- Holds the shut lever of a drive carrier and lets it go when a button is pressed.
- Datum: pivot axis, a 2 mm pin with a knurled middle that turns in the housing. Left, right and ahead are seen from above, in mm.
- Button: its rear face rests 6 ahead, touched 9 to the left. It is hollow there, with lands only from 3.8 to 6.1 above and below mid height. Travel 1.8; the lever must be free by about 1.2.
- Lever's hook: shank's left side 1.0 right; barb tip 0.45 left; square holding face 7.4 ahead; 8.4 high. It pulls forward with about 6 N and arrives on a ramp.
- Return spring round the pivot: 4.0 inside, 5.6 outside, 4.4 high; its leg pushes the button's side forward.
- Housing: 12.7 high inside; a wall 3.85 left of the axis, beside the tooth, ends the swing.
- Plastics UL 94 V-0. Yearly need: 200,000.

A press toward the rear must become a sideways move, so the catch is a bell crank. The button acts 9 mm from the pivot and the tooth is 7.7 ahead of it: 1.2 mm of press gives 1.0 at the tooth. The shank meets the wall at 11 degrees.

The tooth covers the barb by about 1 mm. The contact lies almost straight ahead of the pivot, so the lever's pull hardly turns the catch. The tooth's front slopes and its tip is rounded to 0.15, so that the hook's ramp slides past.

The nose is a bar 12.2 high, which reaches both lands of the hollow button. A spigot of 3.6 diameter inside a cut-back hub leaves the spring 0.2 of clearance.

PA6 V-0 slides well and takes the pressed pin. The two-plate mould parts at mid height, with draft both ways, and needs no slides.

The part in OpenSCAD (millimetres):

```openscad
/*
Catch. The spring's coil lies round the spigot, and its leg behind the nose.

The origin is the middle of the carrier's front, not the pivot: the pivot stands at x = -18.5, y = 13.
Ahead is toward -y, right toward +x, and z = 0 is mid height.
*/

$fn = 96;
eps = 0.01;

draft = 0.5;
play = 0.2;
button_back = 7;
tooth_x = -17.7;
tooth_y = [3.7, 5.3];
tooth_z = 4;
tip_r = 0.15;
catch_at = [-18.5, 13];
hub_r = 2.8;
catch_z = 6.1;
shank_x = [-20.6, -19.2];
nose_x = -27.5;
nose_r = 1.1;
arm_w = 2;
arm_z = 5;
spigot_r = 1.8;
catch_wire = 0.8;
catch_coil_z = 2;
pin_d = 2;
heel_r = 0.2;
nose = [nose_x, button_back + nose_r];

// Extrudes a convex outline both ways from mid height; a positive taper narrows it.
module drafted(height, taper = draft) {
    for (side = [0, 1])
        mirror([0, 0, side])
            hull() {
                translate([0, 0, -eps])
                    linear_extrude(eps) children();
                translate([0, 0, height - eps])
                    linear_extrude(eps)
                        offset(r = -height * tan(taper)) children();
            }
}

module arm() {
    drafted(arm_z)
        hull()
            for (end = [nose, catch_at])
                translate(end) circle(d = arm_w);
}

module tooth() {
    tip_angle = atan2(tooth_y[1] - tooth_y[0], 1);

    drafted(tooth_z)
        hull() {
            translate([shank_x[0] + heel_r, tooth_y[0] + heel_r])
                circle(heel_r);
            translate([tooth_x - tip_r / tan(tip_angle / 2), tooth_y[1] - tip_r])
                circle(tip_r);
            polygon([
                [tooth_x - 1, tooth_y[0]],
                [shank_x[1], tooth_y[1]],
                [shank_x[0], tooth_y[1]]
            ]);
        }
}

module shank() {
    root_right = [shank_x[1] + 0.3, catch_at[1] - 2];
    root_left = [shank_x[0] - 2, 10.8];
    foot_y = (tooth_y[0] + tooth_y[1]) / 2;  // inside the tooth

    tooth();
    difference() {
        drafted(tooth_z)
            polygon([
                [root_left[0], foot_y],
                [tooth_x - 1, foot_y],
                root_right,
                root_left
            ]);

        // Right flank, above the tooth
        drafted(tooth_z + eps, -draft)
            polygon([
                [shank_x[1], tooth_y[1]],
                [tooth_x, tooth_y[1]],
                [tooth_x, root_right[1]],
                root_right
            ]);

        // Left flank
        drafted(tooth_z + eps, -draft)
            polygon([
                root_left,
                [root_left[0] - 1, root_left[1]],
                [root_left[0] - 1, tooth_y[0]],
                [shank_x[0], tooth_y[0]],
                [shank_x[0], tooth_y[1]]
            ]);
    }
}

module nose_post() {
    drafted(catch_z)
        translate(nose) circle(nose_r);
}

module hub() {
    drafted(catch_z)
        translate(catch_at) circle(hub_r);
}

// Ring round the spigot, open at the top
module coil_room() {
    lean = catch_z * tan(draft);

    translate([catch_at[0], catch_at[1], catch_coil_z - catch_wire / 2])
        rotate_extrude()
            polygon([
                [spigot_r, 0],
                [hub_r + play, 0],
                [hub_r + play + lean, catch_z],
                [spigot_r - lean, catch_z]
            ]);
}

module pin_hole() {
    translate(catch_at)
        cylinder(h = 2 * (catch_z + eps), d = pin_d, center = true);
}

difference() {
    union() {
        arm();
        shank();
        nose_post();
        hub();
    }
    coil_room();
    pin_hole();
}
```
